This part carries a servo motor on its machine and takes the winding's heat. Datum: mounting face, z rearward, y up, x right seen from the rear.

- Machine: pilot 80 j6, 3 high; four M6 bolts on a 100 circle, their 10 mm heads behind the flange.
- Lip seal 47 x 7 from z 1. Bearing 6204 (47 x 14) from z 10, fixed both ways.
- Stator, diameter 76.085 to 76.175, z 34 to 121. Its winding reaches 6.5 further forward, 70.8 across. It must stay put when hot; resin is poured round it, flange down.
- Circuit board, 74.4 across, behind the stator.
- Rear housing at z 146.5: spigot 76.27 x 4; M4 screws at x ±38, y ±21.2, reaching 8 deep; 2.5 dowel at (39.4, 14.5), 4.5 deep. Its O-ring, of 1.5 cord in a groove of its own, seals on this part's rear face, round the spigot and, at top and bottom, out to x ±23.3, y ±40.2 (middle of the cord).

Loads: 16 N m on the stator, 557 N across the bearing. Room: 95 mm square. Sealed to IP65. 10,000 a year.

The bolt heads leave a radius of 45 mm in the corners, so the body is an 82.4 mm tube with four flat ribs, flush with an 84 mm flange. The tube is 1 mm shallower over the first 31 mm, beside the heads.

Walls run from about 3 mm to 10 mm at the rib edges. I choose a gravity die casting in A356 with a sand core, because thick edges in a pressure casting tend to be porous.

The stator bore is 76 H6, for a shrink fit of at least 0.065 mm. Aluminium outgrows steel, so six ribs between wall and bearing boss key the resin and hold the stator when the fit loosens.

Seal and bearing share a 47.02 mm bore. A shoulder stops the bearing at z 24, and a circlip groove lies in front of it. Behind the stator the bore opens to 76.3 H7, which clears the board and centres the rear housing. The O-ring is 48.1 x 81.9 mm over its cord where it leaves the spigot, and the top and bottom ribs, 49.4 mm wide and 84 mm across, give it a face there.

The part in CadQuery (millimetres):

```python
"""Housing."""

import math
import cadquery as cq

FRAME = 84
FLANGE_T = 7.5
FLANGE_R, FLANGE_BLEND = 5, 1.5
PILOT_D, PILOT_H = 80, 3
BOLT_CIRCLE, BOLT_HOLE, BOLT_EDGE = 100, 7, 0.6
RECESS_D, RECESS_FLOOR_D, RECESS_AT = 54.5, 52, 0.5
EDGE = 0.5  # usual chamfer
SEAM = 0.3  # broken edges of the flange and at the housing's joint
TUBE_R = 41.2
RIB_W = 49.4
RIB_DRAFT = 3
RIB_R, ROOT_R = 1.5, 1
RELIEF_DEPTH, RELIEF_END, RELIEF_RAMP = 1, 31, 1.5  # room for the mounting bolts' heads
REAR_AT = 146.5
FRONT_BEARING = (20, 47, 14, 28.6)  # bore, outside, width, inner ring
FRONT_BEARING_AT = 10
FRONT_BEARING_END = FRONT_BEARING_AT + FRONT_BEARING[2]
FRONT_SEAT_D = 47.02  # H7; the outer ring is bonded, so that it can't creep when the seat is hot
BORE_GROOVE_D = 49.5
BORE_GROOVE_W = 1.85
BOSS_D, BOSS_BORE, BOSS_END = 55, 41, 26.5
WEB_AT, WEB_R, WEB_RIBS, WEB_RIB_T, WEB_RIB_END = 2.5, 3, 6, 4, 21
CORE_DRAFT, WALL_DRAFT = 2, 1
STACK_AT, STACK = 34, 87
STACK_END = STACK_AT + STACK
STATOR_D = 76
END_ROOM_D, LEAD_ROOM_D = 72, 76.3
SPIGOT_EDGE = 0.3
SCREW_X, SCREW_Y = 38, 21.2  # M4 screws that hold the rear housing
DOWEL_D = 2.5
DOWEL_XY = (39.4, 14.5)
DOWEL_HOLE_L = 5
DOWEL_PRESS = 0.02
TAP_DRILL = {2.5: 2.05, 3: 2.5, 4: 3.3, 6: 5}
HOUSING_TAP = (9.2, 10.5)


def tan(angle):
    return math.tan(math.radians(angle))


def corners(x, y):
    return [(x, y), (-x, y), (-x, -y), (x, -y)]


def turned(points):
    """Half a section of (radius, z) points, revolved about z."""
    return cq.Workplane("XZ").polyline(points).close().revolve(360, (0, 0, 0), (0, 1, 0))


def tapped_hole(size, depths):
    """A blind hole down from z = 0: the thread at its major diameter, then the tap drill and its point."""
    thread, drilled = depths
    core = TAP_DRILL[size] / 2
    return turned([(0, 0), (size / 2, 0), (size / 2, -thread), (core, -thread), (core, -drilled), (0, -drilled - core * tan(20))])


def ribbed_tube(radius, z=0):
    """The body from z to the rear: a tube with flat ribs at its sides, top and bottom."""
    half, flare = FRAME / 2, FRAME / 2 * tan(RIB_DRAFT)
    ribs = (
        cq.Workplane("XY", origin=(0, 0, z))
        .polyline([(half, -RIB_W / 2), (half, RIB_W / 2), (0, RIB_W / 2 + flare),
                   (-half, RIB_W / 2), (-half, -RIB_W / 2), (0, -RIB_W / 2 - flare)])
        .close()
        .extrude(REAR_AT - z)
    )

    def reach(edge):
        return math.hypot(edge.Center().x, edge.Center().y)

    return (
        cq.Workplane("XY", origin=(0, 0, z))
        .circle(radius)
        .extrude(REAR_AT - z)
        .union(ribs)
        .union(ribs.rotate((0, 0, 0), (0, 0, 1), 90))
        .edges("|Z").filter(lambda e: reach(e) > radius + 0.1).fillet(RIB_R)
        .edges("|Z").filter(lambda e: abs(reach(e) - radius) < 1e-3).fillet(ROOT_R)
    )


def housing_blank():
    """Flange and ribbed body as one solid, cored round the bearing boss."""
    ramp = RELIEF_RAMP / RELIEF_DEPTH
    waist = TUBE_R - RELIEF_DEPTH
    lead_in = ribbed_tube(TUBE_R, RELIEF_END).cut(
        turned([(waist, RELIEF_END), (FRAME, RELIEF_END), (FRAME, RELIEF_END + ramp * (FRAME - waist))])
    )
    flange = cq.Workplane("XY").rect(FRAME, FRAME).extrude(FLANGE_T).edges("|Z").fillet(FLANGE_R)
    blend = (
        cq.Workplane("XZ")
        .moveTo(0, 0)
        .lineTo(FRAME / 2 - 0.1, 0)
        .lineTo(FRAME / 2 - 0.1, FLANGE_T)
        .lineTo(waist + FLANGE_BLEND, FLANGE_T)
        .tangentArcPoint((-FLANGE_BLEND, FLANGE_BLEND))
        .lineTo(waist, 2 * FLANGE_T)
        .lineTo(0, 2 * FLANGE_T)
        .close()
        .revolve(360, (0, 0, 0), (0, 1, 0))
    )
    return ribbed_tube(waist).union(lead_in).union(flange).union(blend).cut(end_room())


def end_room():
    """The cored room for the front coil ends, with ribs between wall and bearing boss."""
    lean = tan(CORE_DRAFT)
    room = turned([(0, BOSS_END), (BOSS_D / 2, BOSS_END), (BOSS_D / 2 + (BOSS_END - WEB_AT) * lean, WEB_AT),
                   (END_ROOM_D / 2 - (STACK_AT - WEB_AT) * tan(WALL_DRAFT), WEB_AT), (END_ROOM_D / 2, STACK_AT), (0, STACK_AT)])
    room = room.faces("<Z").edges().fillet(WEB_R)
    root = WEB_RIB_T / 2 + WEB_RIB_END * lean
    rib = (
        cq.Workplane("YZ")
        .polyline([(-root, 0), (root, 0), (WEB_RIB_T / 2, WEB_RIB_END), (-WEB_RIB_T / 2, WEB_RIB_END)])
        .close()
        .extrude(FRAME / 2)
    )
    for k in range(WEB_RIBS):
        room = room.cut(rib.rotate((0, 0, 0), (0, 0, 1), (k + 0.5) * 360 / WEB_RIBS))
    return room


def nose_profile():
    """What is turned from the front, from the pilot's face inward."""
    seat, groove = FRONT_SEAT_D / 2, FRONT_BEARING_AT - BORE_GROOVE_W
    return [(RECESS_D / 2, -PILOT_H), (RECESS_FLOOR_D / 2, RECESS_AT), (seat + 0.3, RECESS_AT), (seat, RECESS_AT + 0.8),
            (seat, groove), (BORE_GROOVE_D / 2, groove), (BORE_GROOVE_D / 2, FRONT_BEARING_AT), (seat, FRONT_BEARING_AT),
            (seat, FRONT_BEARING_END), (BOSS_BORE / 2, FRONT_BEARING_END), (BOSS_BORE / 2, BOSS_END)]


def stator_bore_profile():
    """What is turned from the rear, from the joint face inward."""
    room = LEAD_ROOM_D / 2
    return [(room + SPIGOT_EDGE, REAR_AT), (room, REAR_AT - 1), (room, STACK_END + 2), (STATOR_D / 2, STACK_END + 1), (STATOR_D / 2, STACK_AT)]


housing = (
    housing_blank()
    .faces("<Z").edges().chamfer(SEAM)
    .faces(">Z").edges().chamfer(SEAM)
    .union(turned([(0, 0), (0, -PILOT_H), (PILOT_D / 2 - EDGE, -PILOT_H), (PILOT_D / 2, EDGE - PILOT_H), (PILOT_D / 2, 0)]))
    .cut(turned([(0, -PILOT_H), *nose_profile(), (0, BOSS_END)]))
    .cut(turned([(0, REAR_AT), *stator_bore_profile(), (0, STACK_AT)]))
)
housing = (
    housing.copyWorkplane(cq.Workplane(cq.Plane((0, 0, 0), (1, 0, 0), (0, 0, -1))))
    .polarArray(BOLT_CIRCLE / 2, 45, 360, 4)
    .cskHole(BOLT_HOLE, BOLT_HOLE + 2 * BOLT_EDGE, 90, FLANGE_T + 1)
)
for x, y in corners(SCREW_X, SCREW_Y):
    housing = housing.cut(tapped_hole(4, HOUSING_TAP).translate((x, y, REAR_AT)))
housing = (
    housing.copyWorkplane(cq.Workplane("XY", origin=(0, 0, REAR_AT)))
    .pushPoints([DOWEL_XY])
    .hole(DOWEL_D - DOWEL_PRESS, DOWEL_HOLE_L)
)

result = housing
```
